Design a removable guide that keeps a rubber track's lugs from wandering sideways off its sprocket. Three make a full ring, and 900 are needed a year.

Datum: the sprocket's axis.

- It sits on the flat ends of the sprocket's nine teeth, round a seat of 118.8 diameter. The teeth reach a diameter of 160, and the gaps between them are up to 30 wide.
- Two M6 tapped holes serve each guide, at a radius of 71, 40° to either side of its middle.
- A fixed plate stands 14 outward of the teeth's end faces. Its end is round, with a radius of 59 about the axis, and it extends forward from there. Each guide must come off sideways at the rear with that plate in place.
- The lugs push outward with up to 460 N when the laden vehicle turns.
- Mud, stones and water.

A closed ring could never pass the fixed plate, so the ring is split into thirds. Each is turned to the rear and taken off there. Its inner radius of 59.5 clears the plate's round end by 0.5 and the seat by 0.1.

The outside follows the teeth at 160, so the guide covers the gaps out to the teeth's tips. It is 8 thick, which leaves 6 to the fixed plate for a low screw head. Only the two screws hold it against the lugs' push, and its ends reach 25 past them, to the middle of a gap. If one end takes the whole 460 N, the 14 × 8 left beside the screw hole sees 77 MPa.

That suits aluminium 6061-T6, which yields at 240 MPa. It is laser-cut from plate and tumbled. The two screw holes are 6.5. The ends stop 0.5 short of the dividing line, which leaves 1 mm between neighbours, and the corners are rounded by 2.

The model, in build123d:

```python
"""Rim segment. Closes the gaps between the sprocket's teeth, and guides the lugs."""

import math
from build123d import *

def polar(radius, angle, centre=(0, 0)):
    return centre[0] + radius * math.cos(math.radians(angle)), centre[1] + radius * math.sin(math.radians(angle))


CUT = 0.5  # clearance of a laser-cut hole or slot round what goes through it
SPROCKET_D = 160
DOGS = 9
SPROCKET_WEB = 8
SEGMENTS, SEGMENT_BORE, SEGMENT_GAP = 3, 119, 1  # the ring is screwed on in segments, which come off past the fixed plate
SEGMENT_SCREWS = [polar(71, s * 360 / DOGS) for s in (-1, 1)]


def holes(points, d):
    with Locations(*points):
        Circle(d / 2, mode=Mode.SUBTRACT)


SPROCKET_R = SPROCKET_D / 2

span = 180 / SEGMENTS
with BuildPart() as p:
    with BuildSketch() as segment:
        Circle(SPROCKET_R)
        Circle(SEGMENT_BORE / 2, mode=Mode.SUBTRACT)
        apex = (SEGMENT_GAP / 2 / math.sin(math.radians(span)), 0)
        Polygon(apex, *[polar(SPROCKET_D, angle, apex) for angle in (-span, 0, span)], align=None, mode=Mode.INTERSECT)
        fillet(segment.vertices().filter_by(lambda v: abs(v.Y) > 1), 2)
        holes(SEGMENT_SCREWS, 6 + CUT)
    extrude(amount=SPROCKET_WEB)

result = p.part
```
